This is the magnet body of a 24 V spring-applied brake: it holds the coil that pulls the armature back, and the springs that push it out. Depths run rearward from the pole face, and 90° is up.
- Armature: 154 mm across, 54 bore, 7.6 thick, 0.2 ahead of the pole face.
- Shaft, turning in the bore: the brake's hub, 48 across, reaches 4 past the pole face. The coupling behind it sweeps 36.
- Coil on its spool: 80.6 to 123.4 across, 14 long, potted in. Two 1.8 mm leads leave upward.
- Pull wanted: 2400 N across the gap.
- Six springs, 10 across, on a 138 circle every 60° from 0°. At 19.2 long, including the gap, each gives 249 N.
- Three M5 screws from the front at 30, 150 and 270°, same circle.
- Housing: 154 bore, 3 deep, with a flat seat behind. Four M6 screws enter from the rear at 45, 135, 225 and 315°, same circle.
- At most 24 long; 4,000 a year.

The body is the magnet's iron, so it is mild steel, turned from hollow bar. The window, pockets and threads are then milled.

The coil's window is 80 to 124 across and 15.5 deep, which leaves 1.5 above the spool for resin. The inner pole, from 54 to 80, has 2740 mm². For 2400 N the flux is about 3.3 mWb, or 1.2 T there.

The back behind the window is the tight place. At 7.5 mm thick it carries 1.8 T where the flux turns, near the most that mild steel takes. This sets the length at 23.

Spring pockets are 10.5 across and 19 deep. With the 0.2 gap they give the springs their 19.2. Springs and all seven screws share the outer pole at different angles, so no holes meet.

The rear half is the pilot, at 153.9, and a 1 mm chamfer leads it into the housing. The front half stays outside the housing's bore. It is 1 mm smaller, so only the rear half is turned to a close size. A slot 8 wide at the top lets the leads out.

The part in CadQuery (millimetres):

```python
"""Brake body."""

import math
import cadquery as cq

LEAD = 0.5  # lead-in chamfer
PITCH = {2.5: 0.45, 3: 0.5, 4: 0.7, 5: 0.8, 6: 1, 8: 1.25}
TAP_DRILL = {2.5: 2.05, 3: 2.5, 4: 3.3, 5: 4.2, 6: 5, 8: 6.8}
DRILL_POINT = 140
BRAKE_D = 154
BRAKE_BORE = 54
BRAKE_BODY_L = 23
SPACER_M = 5
BRAKE_PCD, BRAKE_M, BRAKE_THREAD = 138, 6, 13
SPACER_ANGLES, SPRING_ANGLES, BRAKE_SCREW_ANGLES = (30, 150, 270), tuple(range(0, 360, 60)), (45, 135, 225, 315)
SPRING_POCKET_D = 10.5
SPRING_POCKET = 19
WINDOW_IN, WINDOW_OUT, WINDOW_DEPTH, LEAD_SLOT_W, LEAD_SLOT_DEPTH = 80, 124, 15.5, 8, 9


def polar(r, angle):
    return (r * math.cos(math.radians(angle)), r * math.sin(math.radians(angle)))


def circle_of(pcd, angles):
    return [polar(pcd / 2, angle) for angle in angles]


def slope(depth, angle):
    return depth * math.tan(math.radians(angle))


def section(points):
    """Half section of a round piece, from (r, z)."""
    return cq.Workplane("XZ").polyline(points).close()


def blind_hole(d, depth):
    """A drilled hole from z = 0 down, with the drill's point."""
    return section(
        [(0, 0), (d / 2, 0), (d / 2, -depth), (0, -depth - slope(d / 2, 90 - DRILL_POINT / 2))]
    ).revolve(360, (0, 0, 0), (0, 1, 0))


def drill_depth(m, thread):
    return thread + 2 * PITCH[m]


def tapped_hole(m, thread):
    return blind_hole(TAP_DRILL[m], drill_depth(m, thread)).union(
        cq.Workplane("XY").circle(m / 2).extrude(-thread)
    )


BRAKE_R = BRAKE_D / 2 - 0.05
BODY_OUTSIDE = [(BRAKE_R - 2 * LEAD, 0), (BRAKE_R - LEAD, LEAD), (BRAKE_R - LEAD, BRAKE_BODY_L / 2), (BRAKE_R, BRAKE_BODY_L / 2 + LEAD),
                (BRAKE_R, BRAKE_BODY_L - 1), (BRAKE_R - 1, BRAKE_BODY_L)]  # the rear half is the pilot
SPACER_THREAD = 13
LEAD_ANGLE = 90

window = cq.Workplane("XY").circle(WINDOW_OUT / 2).circle(WINDOW_IN / 2).extrude(WINDOW_DEPTH)

lead_slot = (
    cq.Workplane("XY")
    .center(BRAKE_PCD / 2, 0)
    .rect(BRAKE_D / 2 - WINDOW_OUT / 2 + LEAD_SLOT_W, LEAD_SLOT_W)
    .extrude(LEAD_SLOT_DEPTH)
    .rotate((0, 0, 0), (0, 0, 1), LEAD_ANGLE)
)

spring_pockets = (
    cq.Workplane("XY")
    .pushPoints(circle_of(BRAKE_PCD, SPRING_ANGLES))
    .circle(SPRING_POCKET_D / 2)
    .extrude(SPRING_POCKET)
)

body = (
    section([(BRAKE_BORE / 2, 1), (BRAKE_BORE / 2 + 1, 0), *BODY_OUTSIDE, (BRAKE_BORE / 2, BRAKE_BODY_L)])
    .revolve(360, (0, 0, 0), (0, 1, 0))
    .cut(window)
    .cut(lead_slot)
    .cut(spring_pockets)
)

spacer_hole = tapped_hole(SPACER_M, SPACER_THREAD).rotate((0, 0, 0), (1, 0, 0), 180)
for x, y in circle_of(BRAKE_PCD, SPACER_ANGLES):
    body = body.cut(spacer_hole.translate((x, y, 0)))

screw_hole = tapped_hole(BRAKE_M, BRAKE_THREAD)
for x, y in circle_of(BRAKE_PCD, BRAKE_SCREW_ANGLES):
    body = body.cut(screw_hole.translate((x, y, BRAKE_BODY_L)))

result = body
```
